A tail-standing drone lands partly on a removable fin set across its body. This fairing, on the belly side, joins fin to body. Sizes are in mm: height above the ground, and distance from the chord plane toward the belly.

- Fin: its flat top is at height 143, up to 29 thick, and ends 129 from the chord plane.
- Fin's pin: 10 diameter, upright on the centre line, 42 from the chord plane, reaching height 189. A cross hole tapped M4 runs along the span at height 177. A second pin stands 42 on the other side.
- Keel: a 3 thick tang on the centre line, between heights 194 and 282, standing out to 54.
- Belly skin: at 14, 31, 45 and 55 for heights 200, 250, 300 and 350. The tail edge is at 166, and below it a matching fairing meets this one on the chord plane.
- Load: 90 N up on one fin foot, 560 out, pushes one pin with 645 N and pulls the other with 555 N.
- Outdoors; low drag; 60 a year.

The pin's 645 N must not rest on thin skin. The socket therefore runs into a fork that is bonded over both faces of the keel's tang. Outside the skin these faces give about 4,800 mm², so the glue sees 645 / 4,800 = 0.13 MPa.

The socket is 13.6 outside with a 10.3 bore, and has a 1 mm lead-in for the pin. An M4 screw through a cross boss holds the fin against the 555 N pull. It bears on both walls of the socket, so it is not loaded on one side only.

Outside, the fairing starts at the fin's thickness and tapers forward until it nearly meets the belly at height 358. Its underside follows the skin with a glue gap of 0.15.

A hollow shell with a fork and a socket inside has no simple mould. It is printed in PA12 powder and painted. The side walls are about 1 thick.

The part in CadQuery (millimetres):

```python
"""Belly strake."""

import math
import cadquery as cq

BELLY = -1
LE_ROOT, LE_SWEEP = 611, 0.061  # leading edge: its height on the centre line, and its fall per mm of span
TE_ROOT, TE_SWEEP = 163, 0.166
NOSE_AHEAD, NOSE_WIDTH, NOSE_POWER = 240, 126, 1.85
CREST_BLEND = 20
HINGE_ROOT, HINGE_SWEEP = 247, 8.7
THICK_ROOT, THICK_TAPER = 27, 0.014  # half thickness
BODY_THICK, BODY_WIDTH, BODY_FULL = 49, 140, 0.55
NOSE_FULL, NOSE_FULL_WIDTH, NOSE_FULL_REACH = 0.25, 120, 0.48  # how much deeper the body's nose is round the battery packs, how wide and how far aft
CAMBER = 0.2
EDGE, LEAN = 1.3, 0.012  # half thickness of a trailing edge, and draft at a leading edge
BOND = 0.15
PLAY = 2 * BOND  # of a laser-cut slot or a printed socket
PLY = 3
WALL_DRAFT = 6
M4_CLEAR = 4.5
FIN_TOP = 143
SPIGOT_Y = 42
SPIGOT_D = 10
SPIGOT_OUT = 46
FIN_LOCK_Z = 177
FIN_LOCK_SEAT = 8.5
TANG_Z, TANG_OUT, CHEEK = (194, 282), 54, 1.2  # where the keel stands out into the strakes
STRAKE_ROWS = ((FIN_TOP, 131, 14.6), (175, 123, 14), (215, 111, 14), (260, 97, 13.5), (300, 85, 12.5), (330, 76, 11), (348, 69, 8), (358, 60, 4))
SIN, COS = math.sin(math.radians(HINGE_SWEEP)), math.cos(math.radians(HINGE_SWEEP))


def bump(x, width, power=2):
    return math.exp(-abs(x / width) ** power)


def outboard(x):
    """Distance from the centre line, rounded over the crest."""
    return math.hypot(x, CREST_BLEND)


def leading(x):
    return LE_ROOT - LE_SWEEP * outboard(x) + NOSE_AHEAD * bump(x, NOSE_WIDTH, NOSE_POWER)


def trailing(x):
    return TE_ROOT + TE_SWEEP * outboard(x)


def hinge_z(x):
    return HINGE_ROOT + abs(x) * SIN / COS


def foil(q, front, rear, thick, full=1):
    """Half thickness and height on a NACA four-digit section. q runs from 0 at the nose to 1 at the tail; full under 1 moves the crest aft."""
    s = q * q * (full + (1 - full) * q * q)
    shape = 2.969 * math.copysign(math.sqrt(s), q) - 1.26 * s - 3.516 * s**2 + 2.843 * s**3 - 1.036 * s**4
    return thick * shape + EDGE * q * q, front - (front - rear) * q * (LEAN + (1 - LEAN) * q)


def wing(x, q, side):
    """The wing blends into the body, whose nose is fuller round the battery packs. Its camber dies out at the hinge line."""
    front, rear, body = leading(x), trailing(x), bump(x, BODY_WIDTH)
    fade = max(0, 1 - (q * q * (front - rear) / (front - hinge_z(outboard(x)))) ** 2) ** 2
    nose = NOSE_FULL * bump(x, NOSE_FULL_WIDTH) * bump(q, NOSE_FULL_REACH, 3)
    thick = (THICK_ROOT - THICK_TAPER * outboard(x) + BODY_THICK * body) * (1 + side * CAMBER * fade + nose)
    return foil(q, front, rear, thick, 1 - BODY_FULL * body)


def inside(form, x, q, side, inset):
    """A point of the section at x that lies inset under the surface."""
    side = side if q else 0
    (h, z), (hq, zq), (hx, zx) = form(x, q, side), form(x, q + 1e-5, side), form(x + 0.01, q, side)
    run = math.hypot(hq - h, zq - z)
    nh, nz = (z - zq) / run, (hq - h) / run
    inset *= math.hypot(1, ((hx - h) * nh + (zx - z) * nz) / 0.01)
    return (h - inset * nh if q else 0), z - inset * nz


def along_chord(form, x, z, side, inset):
    low, high = 0, 1
    for _ in range(30):
        q = (low + high) / 2
        low, high = (q, high) if inside(form, x, q, side, inset)[1] > z else (low, q)
    return q


def contour(form, x, side, inset):
    """Points (y, z) of one side of a section, from the nose to the tail."""
    aft = form(x, 1, side)[1] + max(inset, 0)
    end = along_chord(form, x, aft, side, inset)
    points = (inside(form, x, end * k / 16, side, inset) for k in range(17))
    return [(side * h, z) for h, z in points]


def outline(points, corners):
    """A spline through the points, closed by straight lines along the corners."""
    spline = cq.Edge.makeSpline([cq.Vector(*p) for p in points], parameters=list(range(len(points))))
    lines = [cq.Edge.makeLine(cq.Vector(*a), cq.Vector(*b)) for a, b in zip(corners, corners[1:])]
    return cq.Wire.assembleEdges([spline, *lines])


def half_section(x, points, side, past):
    """One side of a section, closed past the chord plane with draft."""
    (_, front), (y, rear), lean = points[0], points[-1], math.tan(math.radians(WALL_DRAFT))
    corners = [(x, y, rear), (x, -side * past, rear - (abs(y) + past) * lean), (x, -side * past, front + past * lean), (x, 0, front)]
    return outline([(x, *p) for p in points], corners)


def stations(x0, x1, pitch):
    """Even stations that run on past both ends, where a loft is less true."""
    return [pitch * k for k in range(math.floor(x0 / pitch) - 5, math.ceil(x1 / pitch) + 6)]


def hull(x0, x1, inset, side, past):
    """The half of the solid under the skin on one side, running on past x0 and x1."""
    sections = [half_section(x, contour(wing, x, side, inset), side, past) for x in stations(x0, x1, 14)]
    return cq.Workplane(obj=cq.Solid.makeLoft(sections))


def block(x, y, z):
    """A box from its ranges along the three axes."""
    (x0, x1), (y0, y1), (z0, z1) = x, y, z
    return cq.Workplane("XY", origin=(x0, y0, z0)).box(x1 - x0, y1 - y0, z1 - z0, centered=False)


def about(middle, size):
    return middle - size / 2, middle + size / 2


def strake_section(z, reach, half, side):
    points = [(half * math.cos(a), side * (reach + 6) * math.sin(a) - side * 6, z)
              for a in (math.pi * k / 13 for k in range(14))]
    return outline(points, [points[-1], points[0]])


side = BELLY


def socket_bar(d, start, end):
    return cq.Workplane("XY", origin=(0, side * SPIGOT_Y, start)).circle(d / 2).extrude(end - start)


def lock_bar(d, start, end):
    return cq.Workplane("YZ", origin=(start, side * SPIGOT_Y, FIN_LOCK_Z)).circle(d / 2).extrude(end - start)


line = cq.Edge.makeSpline([cq.Vector(*row) for row in STRAKE_ROWS])
rows = [line.positionAt(k / 23).toTuple() for k in range(24)]
slot = about(0, PLY + PLAY), about(0, 2 * TANG_OUT + PLAY), (TANG_Z[0] - BOND, TANG_Z[1] + BOND)

# the hollow, less its floor and the walls round the socket, the lock screw and the keel
room = (
    cq.Workplane(obj=cq.Solid.makeLoft([strake_section(z, reach - 3, half - 1, side) for z, reach, half in rows[:-3]]))
    .cut(block((-30, 30), (-150, 150), (FIN_TOP - 1, FIN_TOP + 1.5)))
    .cut(socket_bar(SPIGOT_D + 3.6, FIN_TOP, TANG_Z[0]))
    .cut(lock_bar(11, -30, 30))
    .cut(block(*((a - CHEEK, b + CHEEK) for a, b in slot)))
    .cut(block(about(0, 2 * CHEEK), slot[1], (FIN_TOP, TANG_Z[0])))
)

result = (
    cq.Workplane(obj=cq.Solid.makeLoft([strake_section(*row, side) for row in rows]))
    .cut(room)
    .cut(block((-30, 30), (0, 30), (FIN_TOP - 10, 370)))
    .cut(hull(-30, 30, -BOND, side, 1))
    .cut(block(*slot))
    .cut(socket_bar(SPIGOT_D + PLAY, FIN_TOP, FIN_TOP + SPIGOT_OUT + 1))
    .cut(cq.Workplane(obj=cq.Solid.makeCone(SPIGOT_D / 2 + 1, SPIGOT_D / 2, 1, cq.Vector(0, side * SPIGOT_Y, FIN_TOP), cq.Vector(0, 0, 1))))
    .cut(lock_bar(M4_CLEAR, -30, FIN_LOCK_SEAT))  # the lock screw bears on both walls
    .cut(lock_bar(8, FIN_LOCK_SEAT, 30))
)
```
